Design the piece that joins the turning pan shaft of a camera positioner to the beam above it. Heights count up from the shaft's end face.

- Shaft: head 120 across, bored 88, eight M6 on a 100 circle, and a 5 mm dowel on that circle, standing 6 proud. An O-ring of 110 bore, in a groove in the shaft's end face, seals against the flange outside the M6.
- Beam: seats at +10. Its floor is 9 thick, with a 120 bore and twelve 9 mm holes on a 160 circle.
- Slip ring: hangs from below at 0, with a 22 mm neck and three M4 on a 38 circle.
- Controller board: four M3 posts on a 103 circle, on top.
- Fixed seal housing round the shaft: 146 across up to -4, on a plate whose top is at -11.

It carries 900 N down, 60 N m of drive torque and 170 N m of tipping. Spray can reach its outside. Air must pass between shaft and beam. We build 60 a year.

Everything here is round and centred on one axis, so the flange is turned from 6061 bar and then drilled.

A socket 3 deep centres it on the shaft head, and a 119.9 mm boss centres the beam. Tipping puts 4 × 170/(8 × 0.100) = 850 N on the worst M6 and 4 × 170/(12 × 0.160) = 354 N on the worst M8, both light. The M6 heads are sunk in the boss, with 10 mm of metal under them.

The rim, 184 across, reaches down to -9.5. There it overlaps the fixed housing by 5.5 mm with 1 mm radial clearance, a labyrinth ahead of the shaft seal. The same depth keeps the 13.5 mm M8 threads blind, so no water follows them. An O-ring groove in the top face runs outside those screws.

Inside, a 5 mm web carries the slip ring. A 5 mm hole through it lets the air pass.

The model, in build123d:

```python
"""Pan flange."""

import math
from dataclasses import dataclass
from build123d import *

PITCH = {3: 0.5, 4: 0.7, 5: 0.8, 6: 1, 8: 1.25}
TAP_DRILL = {3: 2.5, 4: 3.3, 5: 4.2, 6: 5, 8: 6.8}
CLEARANCE, WIDE_CLEARANCE = {3: 3.4, 4: 4.5, 5: 5.5, 6: 6.6, 8: 9, 10: 11}, {5: 5.8}  # ISO 273, medium and coarse
COUNTERBORE = {3: 7, 4: 8, 5: 10, 6: 11, 8: 15, 10: 22}
COUNTERSINK = 2.24  # ISO 10642: head over thread
DRILL_POINT = 140
LEAD_IN = 0.5
MILLED_PLAY = 0.1
CORD, GROOVE_W, GROOVE_H = 2.5, 3.3, 2  # O-rings, squeezed 20 %, fitted with fluorinated grease
BEAM_Z = 282
FLOOR_Z = 2
FLOOR_T = 9
CONTROLLER_PCD = 103
TOP_BOSS_D = 146
HEAD_D = 120
HEAD_PCD = 100
SHAFT_TOP = 274
FLANGE_D, FLANGE_PILOT, FLANGE_PCD, FLANGE_SEAL, FLANGE_BORE, FLANGE_LIP = 184, 120, 160, 174, 82, 9.5
FLANGE_T = BEAM_Z + FLOOR_Z - SHAFT_TOP
SLIP_RING_NECK = 22
SLIP_RING_PCD = 38


def polar(radius, angle):
    return radius * math.cos(math.radians(angle)), radius * math.sin(math.radians(angle))


def circle_of(diameter, count, start=0):
    return [polar(diameter / 2, start + k * 360 / count) for k in range(count)]


def above(z, points):
    return tuple(Pos(x, y, z) for x, y in points)


def below(z, points):
    return tuple(Pos(x, y, z) * Rot(180, 0, 0) for x, y in points)


def half_section(points):
    """A sketch to revolve about Z, from (radius, height) corners."""
    with BuildSketch(Plane.XZ) as sketch:
        with BuildLine():
            Polyline(*points, close=True)
        make_face()
    return sketch.sketch


@dataclass(frozen=True)
class Holes:
    """Like holes. kind: tap, clear, wide or sunk for a screw of that size; ream or plain for that diameter.
    Each place is a mouth, its z pointing out of the metal. sink is the depth of a counterbore."""
    kind: str
    size: float
    places: tuple
    depth: float
    through: bool = True
    sink: float = 0

    @property
    def diameter(self):
        return {"clear": CLEARANCE, "sunk": CLEARANCE, "wide": WIDE_CLEARANCE}.get(self.kind, {}).get(self.size, self.size)

    @property
    def pilot(self):
        return TAP_DRILL[self.size] if self.kind == "tap" else round(self.size) - 0.1 if self.kind == "ream" else self.diameter

    @property
    def pilot_depth(self):
        return self.depth + (2 * PITCH[self.size] if self.kind == "tap" else 1)

    @property
    def seats(self):
        return [place * Pos(0, 0, -self.sink) for place in self.places]

    def cutter(self):
        r, mouth = self.diameter / 2, [(self.diameter / 2, 1)]
        if self.sink:
            mouth = [(COUNTERBORE[self.size] / 2, 1), (COUNTERBORE[self.size] / 2, -self.sink), (r, -self.sink)]
        if self.kind == "sunk":
            head = COUNTERSINK * self.size / 2
            mouth = [(head + 1, 1), (r, r - head)]
        end = [(r, -self.depth - 0.5), (0, -self.depth - 0.5)]
        if not self.through:
            point = self.pilot / 2 / math.tan(math.radians(DRILL_POINT / 2))
            end = [(r, -self.depth), (self.pilot / 2, -self.depth), (self.pilot / 2, -self.pilot_depth), (0, -self.pilot_depth - point)]
        with BuildPart() as cutter:
            revolve(half_section([(0, 1), *mouth, *end]), Axis.Z)
        return cutter.part


def drill(*groups):
    for holes in groups:
        cutter = holes.cutter()
        with Locations(*holes.places):
            add(cutter, mode=Mode.SUBTRACT)


@dataclass(frozen=True)
class Turned:
    """A stepped ring about Z. Outside and inside list (diameter, height up to which it runs) from start on.
    groove is an O-ring groove in the outside, (diameter, lower flank); relief a recess in the bore, (diameter, from, to).
    Every outer corner has a lead-in."""
    start: float
    outside: tuple
    inside: tuple
    groove: tuple = None
    relief: tuple = None

    def section(self):
        def chain(steps):
            lows = [self.start, *(z for _, z in steps)]
            return [(d / 2, z) for (d, high), low in zip(steps, lows) for z in (low, high)]

        corners, points = chain(self.outside) + chain(self.inside)[::-1], []
        for before, here, after in zip(corners[-1:] + corners, corners, corners[1:] + corners[:1]):
            a, b = Vector(before) - Vector(here), Vector(after) - Vector(here)
            if b.cross(a).Z > 0 and here[0] > 0:
                size = min(LEAD_IN, a.length / 2.5, b.length / 2.5)
                points += [tuple(Vector(here) + way.normalized() * size)[:2] for way in (a, b)]
            else:
                points.append(here)
        return half_section(points)


def turn(shape):
    revolve(shape.section(), Axis.Z)
    if shape.groove:
        r, z = shape.groove[0] / 2, shape.groove[1]
        revolve(half_section([(r - GROOVE_H, z), (r + 0.2, z), (r + 0.2, z + GROOVE_W), (r - GROOVE_H, z + GROOVE_W)]), Axis.Z, mode=Mode.SUBTRACT)
    if shape.relief:
        d, low, high = shape.relief
        revolve(half_section([(0, low), (d / 2, low), (d / 2, high), (0, high)]), Axis.Z, mode=Mode.SUBTRACT)


def round_track(plane, bore):
    """The groove in a face for an O-ring of that bore."""
    with BuildSketch(plane) as track:
        Circle((bore + CORD + GROOVE_W) / 2)
        Circle((bore + CORD - GROOVE_W) / 2, mode=Mode.SUBTRACT)
    return track.sketch


FLANGE_SCREWS = circle_of(FLANGE_PCD, 12, 15)
CLAMP_T = 10  # under the heads of the M6 screws that hold the flange to the shaft
HEAD_SCREWS = circle_of(HEAD_PCD, 8, 22.5)
HEAD_DOWEL, CONTROLLER_POSTS = [polar(HEAD_PCD / 2, 0)], circle_of(CONTROLLER_PCD, 4, 45)
FLANGE_TOP, FLANGE_WEB, FLANGE_SOCKET = FLANGE_T + FLOOR_T, 5, 3
SLIP_RING_SCREWS = circle_of(SLIP_RING_PCD, 3)
PAN_FLANGE = Turned(-FLANGE_LIP, ((FLANGE_D, FLANGE_T), (FLANGE_PILOT - MILLED_PLAY, FLANGE_TOP)),
                    ((TOP_BOSS_D + 2, -FLANGE_SOCKET), (HEAD_D + MILLED_PLAY, 0), (SLIP_RING_NECK, FLANGE_WEB), (FLANGE_BORE, FLANGE_TOP)))
PAN_FLANGE_HOLES = dict(
    shaft=Holes("clear", 6, above(FLANGE_TOP, HEAD_SCREWS), FLANGE_TOP, sink=FLANGE_TOP - CLAMP_T),
    dowel=Holes("ream", 5, below(0, HEAD_DOWEL), 6.5, through=False),
    beam=Holes("tap", 8, above(FLANGE_T, FLANGE_SCREWS), 13.5, through=False),
    breather=Holes("plain", 5, above(FLANGE_WEB, [(-FLANGE_BORE / 2 + 8, 0)]), FLANGE_WEB),  # lets air pass between shaft and beam
    slip_ring=Holes("clear", 4, above(FLANGE_WEB, SLIP_RING_SCREWS), FLANGE_WEB),
    posts=Holes("tap", 3, above(FLANGE_TOP, CONTROLLER_POSTS), 7.5, through=False))

with BuildPart() as flange:
    turn(PAN_FLANGE)
    extrude(round_track(Plane.XY.offset(FLANGE_T), FLANGE_SEAL), amount=-GROOVE_H, mode=Mode.SUBTRACT)
    drill(*PAN_FLANGE_HOLES.values())

result = flange.part
```
